A rover's lidar and two cameras stand together on this part, which rests on nuts on six upright M8 rods, is held down by finger-tight nuts on top of the two rear ones on the right, and must lift off with everything on it once these two are removed. From the middle of its front edge, the rods are 15, 95 and 187 mm back and 60 to each side; the lidar's axis is 55 back, with a 1/4-20 screw from below and two 4 mm pins 88.9 apart across, and each camera post has a 52 mm wide foot with four M4 screws in a 24 x 39 rectangle, centred 154.5 back and 34.4 to its side and turned 40 degrees outward. The lidar looks down 15 degrees from 39 mm above the surface, so ahead and to the sides nothing flat may reach further than 145 mm from its axis; a hand may press a camera with 50 N, 68 mm back and 107 mm off the middle line, and three are needed a year.

Everything here is a hole in a flat plate, so it is laser-cut from 3 mm aluminium 5052-H32. Its edges and holes are deburred, because hands lift it and the leads run over its rear edge.

At 200 x 150 mm it just surrounds the six rods. Its front edge is 55 mm and its sides 75 mm from the lidar's axis, well under the lowest beam. Holes of 9 mm let it drop over all the rods at once.

The lidar's screw has a loose 6.8 mm hole, because the two pins, in 4.1 mm holes, set its position and heading. The posts' M4 holes are 4.5 mm.

A hand on a camera presses 107 − 34 = 73 mm outside the middle of the post's foot and 154.5 − 68 = 86 mm ahead of it, a lever of 113 mm, and brings 50 × 113 = 5,650 N mm, or 5.6 N m, into the plate. Spread over the whole plate, which is 196 mm wide square to that lever, that is 5,650 / 294 = 19 MPa. It will be higher beside the posts' feet, so this load needs a test. If only a strip as wide as the foot carries it, it is 5,650 / 78 = 72 MPa, about where acrylic breaks.

So a plate of 3 mm acrylic would have no margin for a hand on a camera. Aluminium 5052-H32 yields at 160 MPa or more, which is 160 / 72 = 2.2 times the stress in that strip. The plate's 88.3 cm3 weigh 237 g in aluminium, 132 g more than in acrylic.

CAD program (CadQuery, mm):

```python
"""Platform."""

import cadquery as cq

CLEAR = {3: 3.4, 4: 4.5, 5: 5.5, 8: 9}
PLATFORM_X, PLATFORM_L, PLATFORM_W, PLATFORM_T = 25, 200, 150, 3
ROD_AT = [(x, y) for y in (-60, 60) for x in (40, 120, 212)]
LIDAR_X = 80
LIDAR_PINS = 88.9
POST_AT = (155, 55)
POST_SPLAY = 40
FOOT_HOLES = [(x, y) for x in (-20, -44) for y in (-19.5, 19.5)]
SIDES = (-1, 1)  # left, right


def pattern(places, holes):
    return [(p * cq.Location((x, y, 0))).toTuple()[0][:2] for p in places for x, y in holes]


POSTS = [
    cq.Location((POST_AT[0], s * POST_AT[1], 0), (0, 0, 1), 180 - s * POST_SPLAY) for s in SIDES
]
FOOT_SCREWS = pattern(POSTS, FOOT_HOLES)

# aluminium 5052-H32; a hand on a camera could break acrylic
platform = (
    cq.Workplane("XY")
    .box(PLATFORM_L, PLATFORM_W, PLATFORM_T, centered=(False, True, False))
    .edges("|Z")
    .fillet(1)
    .copyWorkplane(cq.Workplane("XY", origin=(-PLATFORM_X, 0, PLATFORM_T)))
    .pushPoints(ROD_AT)
    .hole(CLEAR[8])
    .pushPoints(FOOT_SCREWS)
    .hole(CLEAR[4])
    .pushPoints([(LIDAR_X, 0)])
    .hole(2 * 3.4)
    .pushPoints([(LIDAR_X, s * LIDAR_PINS / 2) for s in SIDES])
    .hole(2 * 2.05)
)

result = platform
```
